This plate is the moving bed of a robot on rails. Datum: the robot's vertical axis; x across the track, y along it.

- Below: four rail carriages centred at x = ±325, y = ±250, 100 mm wide and 112 long, each with M10 threads at ±41 in x and ±31 in y.
- Above: a riser with a ring foot 430 mm across, eight M16 threads on a 340 circle from 22.5°, screwed from below, and two 10 mm dowels on that circle at y = 0.
- A gearbox on top at (150, -330), shaft down: pilot 110, four M8 on a 126 circle at 45°.
- At each end, 70 mm bump discs at x = ±280 on M8 screws, 17 kN each.
- Fixed covers at x = ±387.
- Load: 10 kN down, 3.6 kN m tipping.
- Its length comes off the travel.
- 60 a year.

Everything meets in one plane, so a single S355 plate, 760 x 760 x 25 mm, is laser-cut and then milled and drilled.

Across the track it stops 7 mm short of the covers. Along it, the plate runs from y = -430, 45 mm past the gearbox's seat, to +330, 24 mm past the rail carriages. Anything more would cost travel.

The worst side carries 5.1 + 3.6/0.65 = 10.6 kN, 110 mm outside the riser's foot: 1.2 kN m on 760 x 25²/6 mm³, or 15 MPa. Two strips of the underside, over the rail carriages, are milled 1 mm deep, so all four sit on one level and the rest stays as rolled.

A 280 mm window inside the riser's screw circle saves 12 kg. The bump discs' M8 threads go 16 mm into the plate's edges at mid-thickness, so the blow runs straight into the plate.

The part in OpenSCAD (millimetres):

```openscad
// Carriage plate.

$fn = 96;

PITCH_8 = 1.25;
CLEARANCE_8 = 9;
CLEARANCE_10 = 11;
CLEARANCE_16 = 17.5;
LEAD = 0.4;  // lead-in of bores and spigots
EDGE = 0.3;  // break on cut edges that a hand meets, where the piece is too large to tumble
SKIM = 1;  // milled off a seat
DRILL_POINT = 140;

GEARBOX_PILOT = 110;
GEARBOX_HOLES = 126;
RAIL_X = 325;
BLOCK_Y = 250;
BLOCK_THREADS = [62, 82];
CARRIAGE_T = 25;
BUMP_X = 280;
STRIKER_M = 8;
STRIKER_DEPTH = 16;
PINION_AT = [150, -330];
CARRIAGE_W = 760;
CARRIAGE_YS = [-430, 330];
CARRIAGE_R = 20;
BLOCK_SEAT = [RAIL_X - 55, RAIL_X + 55];
WINDOW_D = 280;
RISER_CIRCLE = 340;
DOWEL_D = 10;
DOWEL_DEPTH = 12;

eps = 0.01;

function polar(r, angle) = [r * cos(angle), r * sin(angle)];

function grid(dx, dy) = [for (i = [-1, 1], j = [-1, 1]) [i * dx / 2, j * dy / 2]];

// Holes go down from z = 0.
module drilled(d, depth) {
    translate([0, 0, -depth]) cylinder(d = d, h = depth + eps);
}

module through(d) {
    translate([0, 0, -eps]) cylinder(d = d, h = CARRIAGE_T + 2 * eps);
}

// Blind, drilled three pitches deeper than the thread.
module tapped(m, pitch, depth) {
    r = (m - pitch) / 2;
    bottom = depth + 3 * pitch;
    rotate_extrude()
        polygon([
            [0, eps], [m / 2, eps], [m / 2, -depth],
            [r, -depth], [r, -bottom],
            [0, -bottom - r / tan(DRILL_POINT / 2)]
        ]);
}

// A recess finished to size, with a lead-in.
module seat(d, depth) {
    r = d / 2;
    rotate_extrude($fn = 360)
        polygon([
            [0, eps], [r + LEAD + eps, eps], [r, -LEAD],
            [r, -depth - eps], [0, -depth - eps]
        ]);
}

module outline(inset = 0) {
    offset(r = CARRIAGE_R - inset)
        translate([-CARRIAGE_W / 2 + CARRIAGE_R, CARRIAGE_YS[0] + CARRIAGE_R])
            square([CARRIAGE_W - 2 * CARRIAGE_R,
                    CARRIAGE_YS[1] - CARRIAGE_YS[0] - 2 * CARRIAGE_R]);
}

module plate() {
    hull() {
        linear_extrude(CARRIAGE_T) outline(EDGE);
        translate([0, 0, EDGE]) linear_extrude(CARRIAGE_T - 2 * EDGE) outline();
    }
}

module block_seats() {
    for (side = [0, 1])
        mirror([side, 0, 0])
            translate([BLOCK_SEAT[0], CARRIAGE_YS[0] - 1, -1])
                cube([BLOCK_SEAT[1] - BLOCK_SEAT[0] + 1,
                      CARRIAGE_YS[1] - CARRIAGE_YS[0] + 2,
                      SKIM + 1]);
}

module carriage_holes() {
    for (at = grid(2 * RAIL_X, 2 * BLOCK_Y), spot = grid(BLOCK_THREADS[1], BLOCK_THREADS[0]))
        translate(at + spot) through(CLEARANCE_10);

    translate(PINION_AT) {
        translate([0, 0, CARRIAGE_T]) seat(GEARBOX_PILOT, CARRIAGE_T);
        for (k = [0:3])
            translate(polar(GEARBOX_HOLES / 2, 45 + 90 * k)) through(CLEARANCE_8);
    }
}

module riser_holes() {
    for (k = [0:7])
        translate(polar(RISER_CIRCLE / 2, 22.5 + 45 * k)) through(CLEARANCE_16);
    for (side = [-1, 1])
        translate([side * RISER_CIRCLE / 2, 0, CARRIAGE_T]) drilled(DOWEL_D, DOWEL_DEPTH);
}

module striker_threads() {
    for (x = [-BUMP_X, BUMP_X], end = [0, 1])
        translate([x, CARRIAGE_YS[end], CARRIAGE_T / 2])
            rotate([end == 0 ? 90 : -90, 0, 0])
                tapped(STRIKER_M, PITCH_8, STRIKER_DEPTH);
}

difference() {
    plate();
    block_seats();
    through(WINDOW_D, $fn = 360);
    carriage_holes();
    riser_holes();
    striker_threads();
}
```
